- Holds a 1.2 kg, two-slot PCIe card in its chassis and lets 20 l/s of cooling air out.
- Datum: y from the card's top edge, z from its back, x outward from the body's end.
- By the standard: 0.86 mm sheet, outer face at x 1.46. Plate width: at most the standard's 38.74 mm.
- Chassis flange: inner face at y 6.29, reaching 11.43 mm from the plate's inner face, with 4.42 mm screw slots at z 7.62 and 27.94.
- Two tongues, 10.2 mm wide at z 10.54 and 30.86, end 120.02 mm from the flange and must find their chassis slots easily.
- The body's end has four M2 threads with 3 mm chamfers, on 82.4 × 22.8 mm, centred at y 52.7, z 22.2.
- Air leaves between y 14.7 and 90.7, z 10 and 37.
- Handled bare-handed; indoor air.
- 100,000 needed yearly.

A thin plate with one right-angle bend, at this volume, is work for a progressive die. DC01 steel forms well, and nickel protects it.

The outer face must stand 1.46 mm off the body, but the sheet is 0.86 mm. The panel round the air opening is therefore sunk by 0.6 mm to sit on the body. Its 45° walls are easy to press and stiffen the sheet round the window.

The window is 85 × 25.8 mm, about 2,100 mm² open. A small ear stays at each corner for a screw, and the sheet above z 35.1 covers the top 1.9 mm of the air's outlet, 7% of its height. Countersinks of 4.48 mm take the heads flush; the heads' cones are deeper than the sheet and run on into the threads' chamfers.

The last 5 mm of each tongue bends by 5° as a lead-in. The flange bends at 0.7 mm inner radius. Cut edges are brushed to R0.25 for bare hands. The plate is 35.7 mm wide, so it covers less of the chassis opening than the standard's 38.74 mm would.

CAD program (FreeCAD, mm):

```python
"""Bracket. x = 0 is the inner face."""

import math

import FreeCAD as App
import Part
from FreeCAD import Vector

DUCT_Y = 52.7  # middle of the air duct
EDGE_R = 0.25  # brushed onto the cut edges
SLOT_PITCH, BRACKET_T, BRACKET_L, FLANGE_Y, FLANGE_L = 20.32, 0.86, 120.02, 6.29, 11.43
BRACKET_Z, BRACKET_W, BEND_R = 20.7, 35.7, 0.7
TONGUE_W, TONGUE_L, TONGUE_BEND_L, TONGUE_BEND, TONGUE_R = 10.2, 7.3, 5, 5, 2
CROTCH = 4.8
FLANGE_SLOT, SLOT_MOUTH, SLOT_DEPTH, SLOT_OFFSET = 4.42, 6.4, 4.4, 2.92
EAR_DROP, EAR_L, FLANGE_HOLE, FLANGE_HOLE_X = 1.5, 4.2, 4.4, 5.2
SINK, SINK_SIZE, SINK_R = 0.6, (88.4, 29), 3
VENT_Z, VENT_SIZE, VENT_EAR = 22.2, (85, 25.8), 3
VENT_SCREW_PITCH = (82.4, 22.8)
M2_HEAD = 4.48
VENT_SCREWS = [(DUCT_Y + i * VENT_SCREW_PITCH[0] / 2, VENT_Z + j * VENT_SCREW_PITCH[1] / 2) for j in (-1, 1) for i in (-1, 1)]
VENT_HOLE = 3.3


def outline(corners):
    """A face from its corners (point, radius)."""
    edges, spans = [], []
    for i, (corner, r) in enumerate(corners):
        if not r:
            spans.append((corner, corner))
            continue
        back = (corners[i - 1][0] - corner).normalize()
        ahead = (corners[(i + 1) % len(corners)][0] - corner).normalize()
        half = back.getAngle(ahead) / 2
        first, last = (corner + way * (r / math.tan(half)) for way in (back, ahead))
        middle = corner + (back + ahead).normalize() * (r / math.sin(half) - r)
        edges.append(Part.Arc(first, middle, last).toShape())
        spans.append((first, last))
    for (_, a), (b, _) in zip(spans, spans[1:] + spans[:1]):
        edges.append(Part.LineSegment(a, b).toShape())
    return Part.Face(Part.Wire(Part.sortEdges(edges)[0]))


def bracket_edges():
    """Corners of the flange's end as (z, reach from the inner face), and of the tongues' end as (z, y)."""
    low, high = BRACKET_Z - BRACKET_W / 2, BRACKET_Z + BRACKET_W / 2
    slots = [BRACKET_Z - SLOT_PITCH / 2, BRACKET_Z + SLOT_PITCH / 2]
    ear, floor = FLANGE_L - EAR_L, FLANGE_L - SLOT_DEPTH
    flange = [(low, ear, 1), (-EAR_DROP, ear, 1), (-EAR_DROP, FLANGE_L, 1)]
    for z in (z - SLOT_OFFSET for z in slots):
        flange += [(z - SLOT_MOUTH / 2, FLANGE_L, 0.6), (z - FLANGE_SLOT / 2, floor, 2), (z + FLANGE_SLOT / 2, floor, 2), (z + SLOT_MOUTH / 2, FLANGE_L, 0.6)]
    flange += [(high, FLANGE_L, 1)]
    tip = FLANGE_Y + BRACKET_L
    root, shoulder = tip - TONGUE_L, slots[0] - TONGUE_W / 2 - low
    first, second = ([(z + TONGUE_W / 2, root, 1), (z + TONGUE_W / 2, tip, 1.5), (z - TONGUE_W / 2, tip, 1.5), (z - TONGUE_W / 2, root, 1)] for z in slots)
    return flange, [(high, root - shoulder, 0.6), *second, (BRACKET_Z, root - CROTCH, 1.5), *first, (low, root - shoulder, 0.6)]


def vent_corners():
    """The window in y, z, which leaves an ear at each screw."""
    y, z = (size / 2 for size in VENT_SIZE)
    ear_y, ear_z = (pitch / 2 - VENT_EAR for pitch in VENT_SCREW_PITCH)
    ear = [(y, ear_z, 0.6), (ear_y, ear_z, VENT_EAR), (ear_y, z, 0.6)]
    return [(DUCT_Y + i * u, VENT_Z + j * v, r) for i, j in ((1, 1), (-1, 1), (-1, -1), (1, -1)) for u, v, r in ear[::i * j]]


def end_faces(sheet, y):
    """The faces in which a sheet ends at y."""
    return [Part.Face(face.OuterWire) for face in sheet.Faces if abs(face.CenterOfMass.y - y) < 0.01]


def cut_edges(sheet):
    """The edges at which a cut stands square on the faces of a stamping."""
    edges = []
    for edge in sheet.Edges:
        middle = edge.valueAt((edge.FirstParameter + edge.LastParameter) / 2)
        normals = [face.normalAt(*face.Surface.parameter(middle)) for face in sheet.ancestorsOfType(edge, Part.Face)]
        if abs(normals[0].dot(normals[-1])) < 0.01:
            edges.append(edge)
    return edges


flange, tongues = bracket_edges()
low, high, start = flange[0][0], flange[-1][0], FLANGE_Y + BEND_R
knee = FLANGE_Y + BRACKET_L - TONGUE_BEND_L
blank = outline(
    [(Vector(0, start, low), 0), (Vector(0, start, high), 0)] + [(Vector(0, y, z), r) for z, y, r in tongues]
).extrude(Vector(BRACKET_T, 0, 0))

# the tongues' lead-in
beyond_knee = Part.makeBox(10, 10, 50, Vector(-5, knee, 0))
bracket = blank.cut(beyond_knee)
knee_axis = Vector(-TONGUE_R, knee, 0)
knee_bends = [face.revolve(knee_axis, Vector(0, 0, 1), TONGUE_BEND) for face in end_faces(bracket, knee)]
arc = math.radians(TONGUE_BEND) * (TONGUE_R + BRACKET_T / 2)
tips = blank.common(beyond_knee.translated(Vector(0, arc, 0)))
tips.translate(Vector(0, -arc, 0))
tips.rotate(knee_axis, Vector(0, 0, 1), TONGUE_BEND)

# the flange and its bend
flange_bend = end_faces(bracket, start)[0].revolve(Vector(BRACKET_T + BEND_R, start, 0), Vector(0, 0, 1), 90)
flange_plate = outline(
    [(Vector(BRACKET_T + BEND_R, FLANGE_Y, high), 0), (Vector(BRACKET_T + BEND_R, FLANGE_Y, low), 0)]
    + [(Vector(x, FLANGE_Y, z), r) for z, x, r in flange]
).extrude(Vector(0, -BRACKET_T, 0))
flange_plate = flange_plate.cut(
    Part.makeCylinder(FLANGE_HOLE / 2, BRACKET_T, Vector(FLANGE_HOLE_X, FLANGE_Y, BRACKET_Z), Vector(0, -1, 0))
)
bracket = bracket.multiFuse(knee_bends + tips.Solids + [flange_bend, flange_plate]).removeSplitter()

# the sunk panel
panel_y, panel_z = (size / 2 + SINK for size in SINK_SIZE)
panel = outline(
    [(Vector(-SINK, DUCT_Y + i * panel_y, VENT_Z + j * panel_z), SINK_R + SINK) for i, j in ((1, 1), (-1, 1), (-1, -1), (1, -1))]
).extrude(Vector(2 * SINK, 0, 0))
panel = panel.makeChamfer(SINK, [edge for edge in panel.Edges if edge.BoundBox.XMax < 0])
bracket = bracket.fuse(panel).cut(panel.translated(Vector(BRACKET_T, 0, 0)))

window = outline([(Vector(-2, y, z), r) for y, z, r in vent_corners()]).extrude(Vector(4, 0, 0))
bracket = bracket.cut(window).removeSplitter()
bracket = bracket.makeFillet(EDGE_R, cut_edges(bracket))

screw_holes = []
for y, z in VENT_SCREWS:
    head = Vector(BRACKET_T - SINK, y, z)
    screw_holes.append(Part.makeCylinder(VENT_HOLE / 2, 2, head, Vector(-1, 0, 0)))
    screw_holes.append(Part.makeCone(M2_HEAD / 2, 0, M2_HEAD / 2, head, Vector(-1, 0, 0)))

result = bracket.cut(screw_holes)
Part.show(result)
```
